The outer side of a robot hand needs a guard that ties front and back together beside the little finger. Coordinates: x across, y to the back, z to the fingertips; mm.

- Palm frame: side face x = 45.2, front face y = -18; hole for a 2.9 mm screw at y = -14.3, z = 101.
- Rear bridge: side face x = 45.2, back y = 20, top z = 125; hole for a 2.9 mm screw at y = 16, z = 121.
- Palm block: ends at x = 23, z = 70. Heel cover: ends at z = 66.6.
- The little finger's knuckle swings out past x = 45.2, between y = -7.8 and 9.1, above z = 102. Bent back to its stop, 21° past straight, the finger itself reaches y = 11.7 there, at about z = 119. Bent at a right angle, the finger passes in front at z = 108 and higher.
- Loads: knocks only.

Twenty a year, used indoors.

The finger swings out through the place where a plain guard would stand, so the rail is a U, 2.8 mm thick, seen from the side. Its opening runs from y = -8 to 12.2 and down to z = 94, which clears the knuckle on every side, and the finger bent back to its stop by 0.5 mm: the rear arm can't grow forward. The front arm stops at 107, under the bent finger. The rear arm can go on to 125 and reaches the bridge's screw.

Each arm is held by one screw, into the frame in front and the bridge behind. The rear screw sits on a small round knob, 2 mm high.

A flange 1.6 mm thick turns round the front of the palm, from z = 67 to 76, and runs to within 0.2 mm of the palm block. It covers the gap there, and a narrow strip of it goes on up the corner and stiffens the front arm.

Flange and U stand at right angles: simple to laser-sinter in PA12, and nothing needs machining.

CAD program (CadQuery, mm):

```python
"""Palm rail."""

import cadquery as cq

PLAY = 0.2  # between printed faces that sit together
CLEAR = {2: 2.3, 2.2: 2.5, 2.9: 3.2, 3: 3.4, 4: 4.5, 5: 5.5}  # clearance holes
CARPAL_LIP = 70
CARPAL_RIGHT = 23
PALM_BACK = 17.8
COVER_T = 2.2
KEEL_TOP = 109
PLATE_FRONT, PLATE_LOW, PLATE_END = -18, 96, 45.2  # the palm frame beside the knuckles: front face, lower edge, side face
COVER_TOP = 122
RAIL_OUT, RAIL_Z, RAIL_FLANGE_Z, RAIL_FRONT, RAIL_ARM = 48, 67, 76, -19.8, 12.2  # guards the little finger's side
RAIL_SCREWS = ((-14.3, 101), (16, 121))
RAIL_KNOB = 50


def at_height(z):
    """A filter for the edges centred at height z."""
    return lambda edge: abs(edge.Center().z - z) < 0.01


back = PALM_BACK + COVER_T
side = (
    cq.Workplane("YZ", origin=(PLATE_END, 0, 0))
    .polyline([(RAIL_FRONT, RAIL_Z), (back, RAIL_Z), (back, COVER_TOP + 3), (RAIL_ARM, COVER_TOP + 3), (RAIL_ARM, PLATE_LOW - 2),
               (-8, PLATE_LOW - 2), (-8, KEEL_TOP - 2), (RAIL_FRONT, KEEL_TOP - 2)])
    .close()
    .extrude(RAIL_OUT - PLATE_END)
)
side = side.edges("|X").filter(at_height(COVER_TOP + 3)).fillet(3)
side = side.edges("|X").filter(at_height(PLATE_LOW - 2)).fillet(4)
side = side.edges("|X").filter(at_height(KEEL_TOP - 2)).fillet(2)

flange = (
    cq.Workplane("XZ", origin=(0, RAIL_FRONT, 0))
    .polyline([(CARPAL_RIGHT + PLAY, RAIL_Z), (PLATE_END, RAIL_Z), (PLATE_END, KEEL_TOP - 5), (PLATE_END - 2.2, KEEL_TOP - 5),
               (PLATE_END - 2.2, RAIL_FLANGE_Z), (28, RAIL_FLANGE_Z), (CARPAL_RIGHT + PLAY, CARPAL_LIP)])
    .close()
    .extrude(-(PLATE_FRONT - PLAY - RAIL_FRONT))
)
for x, radius in ((PLATE_END - 2.2, 2), (28, 3)):
    corner = cq.selectors.NearestToPointSelector((x, RAIL_FRONT, RAIL_FLANGE_Z))
    flange = flange.edges("|Y").edges(corner).fillet(radius)

knob = (
    cq.Workplane("YZ", origin=(RAIL_OUT, 0, 0))
    .pushPoints([RAIL_SCREWS[1]])
    .circle(6 / 2)
    .extrude(RAIL_KNOB - RAIL_OUT)
)
screws = (
    cq.Workplane("YZ", origin=(PLATE_END, 0, 0))
    .pushPoints(RAIL_SCREWS)
    .circle(CLEAR[2.9] / 2)
    .extrude(6)
)

result = side.union(flange).union(knob).cut(screws)
```
